- Holds a board camera in the nose of a small walking drone and tilts it from 20° up to 90° down.
- Datum: tilt axis along x through the origin; the lens looks toward -y, z is up.
- Bay: side walls at x = ±29 mm, roof at z = 31.5, rear wall at y = 31.5; open ahead and below.
- Servo on the +x side: horn 2.5 mm thick with its inner face at x = 25.8, a 16 mm disc with two upright flats 8 mm apart. Stall torque 0.22 N m.
- Idler pin on the -x side: its face at x = -28.8, with an M3 screw reaching 4.5 mm further in.
- Camera: 28 mm square board, put in from behind, lens axis at z = -4. A lens hood of 37 mm diameter, 12 mm long, is bonded in from the front.
- A rear cover meets the housing at y = 14, with 2.2 mm tapping screws at (x, z) = (22.5, 18.5) and (-22.5, -16.5).
- 60 a year.

The camera has to go in from behind and the hood from the front, so the housing is a cup open at the back with a round lens rim. Sintered PA12 forms the cup, both pivots and the screw bosses in one piece, without a tool that 60 a year would not repay.

The body is 56 mm wide and leaves 1 mm to each side wall. It is 46 mm high, with a 6 mm radius round the front edge. Tilted 20° up, that edge passes 2.4 mm under the roof. Walls are 0.8 mm, since the loads are small.

The horn drops into a pocket with matching flats, so 0.22 N m passes by shape and not by glue. A 20 mm boss leaves 1.2 mm of floor behind it. On the other side, a 9 mm boss takes an M3 insert and stands 0.2 mm clear of the bay. The 42 mm rim has a 37.3 mm seat for the hood. From y = -23 back the bore is 34 mm, which still clears the hood by 0.5 mm, and the rim reaches back to y = -19. A 39.6 mm bore in a rim that ended at y = -21 would break through the floor behind it, and a gap 3 mm long and 16 to 20 mm wide would let in spray and dust. A shallow seam runs round the body, with a rib behind it that keeps the wall's thickness.

The part in CadQuery (millimetres):

```python
"""Camera housing."""

import cadquery as cq

WALL = 1.2
SKIN = 0.8
SLIP = 0.2
SEAM = 0.8
SEAM_DEPTH = 0.4
SMALL_PILOT = 1.75
PUSH = 0.3  # play across a sintered seat into which something is pushed or bonded
INSERT_D = 4
HORN_D = 16
MICRO_FLATS = 8
CAMERA_SIZE = (56, 46)
CAMERA_FRONT = -24
CAMERA_BACK = 14
CAMERA_MID = 1
LENS_Z, LENS_RIM_D, LENS_RIM_Y, HOOD_D, HOOD_DEPTH = -4, 42, -30, 37, 12
HOOD_BORE, RIM_BACK = 34, -19  # behind the hood's seat; a wider bore or a shorter rim would open the floor
BAY_X = 29
CAMERA_POCKET = 25.8
CAMERA_SCREWS = [(22.5, 18.5), (-22.5, -16.5)]


def turned(profile):
    """Revolves points (radius, height) about the lens's axis."""
    lens = cq.Workplane("XY", origin=(0, LENS_RIM_Y, LENS_Z))
    return lens.polyline(profile).close().revolve(360, (0, 0, 0), (0, 1, 0))


def horn_key(flats, play=0):
    """The seat of a servo's horn, flats along z."""
    seat = cq.Workplane("YZ", origin=(CAMERA_POCKET, 0, 0))
    return seat.circle((HORN_D + play) / 2).extrude(4).intersect(seat.rect(flats + play, HORN_D + 1).extrude(4))


def camera_block(back, grow=0):
    w, h = CAMERA_SIZE
    return (
        cq.Workplane("XZ", origin=(0, back, CAMERA_MID))
        .rect(w + 2 * grow, h + 2 * grow)
        .extrude(back - CAMERA_FRONT + grow)
        .edges("|Y")
        .fillet(10 + grow)
        .faces("<Y")
        .edges()
        .fillet(6 + grow)
    )


side = CAMERA_SIZE[0] / 2


def plan(inset, height):
    """A slab level with the lens, inset from the housing's sides and front."""
    return (
        cq.Workplane("XY", origin=(0, CAMERA_FRONT + inset, LENS_Z))
        .box(2 * (side - inset), CAMERA_BACK - CAMERA_FRONT - inset, height, centered=(True, False, True))
        .faces("<Y")
        .edges("|Z")
        .fillet(6 - inset)
    )


room = camera_block(CAMERA_BACK + 1, -SKIN)
housing = camera_block(CAMERA_BACK).cut(room)

# a seam runs round it, level with the lens
housing = housing.union(plan(SKIN / 2, 2).cut(plan(SKIN + SEAM_DEPTH, 2)))
housing = housing.cut(plan(-1, SEAM).cut(plan(SEAM_DEPTH, SEAM)))

rim = turned([
    (0, 0),
    (LENS_RIM_D / 2 - 1, 0),
    (LENS_RIM_D / 2, 1),
    (LENS_RIM_D / 2, RIM_BACK - LENS_RIM_Y),
    (0, RIM_BACK - LENS_RIM_Y),
])
hood = turned([
    (0, 0),
    ((HOOD_D + PUSH) / 2, 0),
    ((HOOD_D + PUSH) / 2, 4),
    (HOOD_D / 2 - 1, 4),
    (HOOD_D / 2 - 1, 5),
    (HOOD_BORE / 2, 7),
    (HOOD_BORE / 2, HOOD_DEPTH),
    (0, HOOD_DEPTH),
])
housing = housing.union(rim).cut(hood)

# trunnions and bosses
housing = housing.union(cq.Workplane("YZ", origin=(-BAY_X + SLIP, 0, 0)).circle(9 / 2).extrude(8))
housing = housing.cut(cq.Workplane("YZ", origin=(-BAY_X, 0, 0)).circle(INSERT_D / 2).extrude(7))
housing = housing.union(
    cq.Workplane("YZ", origin=(side, 0, 0)).circle((HORN_D + 4) / 2).extrude(-(side - CAMERA_POCKET + WALL))
)
housing = housing.cut(horn_key(MICRO_FLATS, PUSH))
screws = cq.Workplane("XZ", origin=(0, CAMERA_BACK, 0)).pushPoints(CAMERA_SCREWS)
housing = housing.union(screws.circle(6.5 / 2).extrude(7))
housing = housing.cut(screws.circle(SMALL_PILOT / 2).extrude(6))

result = housing
```
